- Moves both jaws of a burette clamp equally, from one knob. Clockwise closes, and the setting must hold by itself.
- Datum: the spindle's middle, on the clamp's centre plane.
- Two nickel-plated brass nuts, 7.94 mm thick along the spindle and tapped M5, move from 8.5 to 19.8 mm either side of the datum. The nut on the knob's side has a left-hand thread, the other a right-hand one.
- A fixed fork, 5 mm wide with a 5 mm gap, must keep the spindle centred. It stands 28 mm from the jaws' hinges; the glass is 82.5 mm from them.
- Beside the fork, the jaws leave a passage 8.3 mm high.
- The plastic knob starts 26.5 mm from the datum. Its blind hole is 3.65 mm across, with flats 2.55 mm apart, and 7.3 mm deep.
- Torque up to 0.3 N m; tension about 290 N.
- Splashes, 70% ethanol. 30,000 a year.

Equal and opposite jaw movement comes from two M5 threads of opposite hand on one piece. Each turn moves each nut 0.8 mm, and so fine a thread holds its setting by friction.

A 7.94 mm collar at the middle has a groove 5.2 mm wide for the 5 mm fork. The play of 0.1 mm either way becomes 0.1 x 82.5 / 28 = 0.3 mm at the glass. The groove's 4.6 mm core passes between the tines.

The nuts go on from opposite ends; one must pass over the knob's tang, which I therefore make 3.7 mm, under the nut's core diameter. Two flats 2.6 mm apart drive the knob with a light press fit.

Next to the collar, 3.7 mm reliefs let the nuts run in past the thread's end. Tension there is 290 N / 10.8 mm² = 27 MPa.

It is turned from both ends in 11SMnPb30, which cuts cleanly, and nickel-plated against splashes. Nickel 0.01 mm thick takes 4 x 0.01 = 0.04 mm from the threads' clearance on the spindle and as much again in the nuts, 0.08 mm in all, where a standard M5 6g thread is sure to leave only 0.024 mm. Both threads must therefore be cut 0.12 mm under the standard diameters before plating; the program draws them as plain 5 mm cylinders.

CAD program (CadQuery, mm):

```python
"""Spindle. A left-hand thread toward the knob at +z and a right-hand one at -z, so that clockwise closes; a grooved collar between them."""

import cadquery as cq

CHAMFER = 0.5
GUIDE_W = 5
SPINDLE_D, SPINDLE_HALF, COLLAR_D, COLLAR_END, GROOVE_W, GROOVE_D = 5, 22, 7.938, 4, GUIDE_W + 0.2, 4.6
NECK_D, NECK_L, SPINDLE_END, TANG = 3.7, 1.5, 33.5, 2.6  # two flats drive the knob; the left nut passes over the raised knurl
SPINDLE_POINT = (SPINDLE_D - NECK_D) / 2
KEY_Y = 26.5
KEY_H = 8

spindle = (
    cq.Workplane("XY")
    .circle(GROOVE_D / 2)
    .extrude(GROOVE_W / 2)
    .faces(">Z")
    .workplane()
    .circle(COLLAR_D / 2)
    .extrude(COLLAR_END - GROOVE_W / 2)
    .faces(">Z")
    .workplane()
    .circle(NECK_D / 2)
    .extrude(NECK_L)
    .faces(">Z")
    .workplane()
    .circle(SPINDLE_D / 2)
    .extrude(SPINDLE_HALF - COLLAR_END - NECK_L)
    .faces(">Z")
    .edges()
    .chamfer(SPINDLE_POINT)
    .mirror("XY", union=True)
)

# knurled
spindle = (
    spindle.faces(">Z")
    .workplane()
    .circle(NECK_D / 2)
    .extrude(SPINDLE_END - SPINDLE_HALF)
    .faces(">Z")
    .edges()
    .chamfer(CHAMFER)
)

flats = (
    cq.Workplane("XY", origin=(0, 0, KEY_Y))
    .rarray(1, TANG + NECK_D, 1, 2)
    .rect(2 * NECK_D, NECK_D)
    .extrude(KEY_H)
)

result = spindle.cut(flats)
```
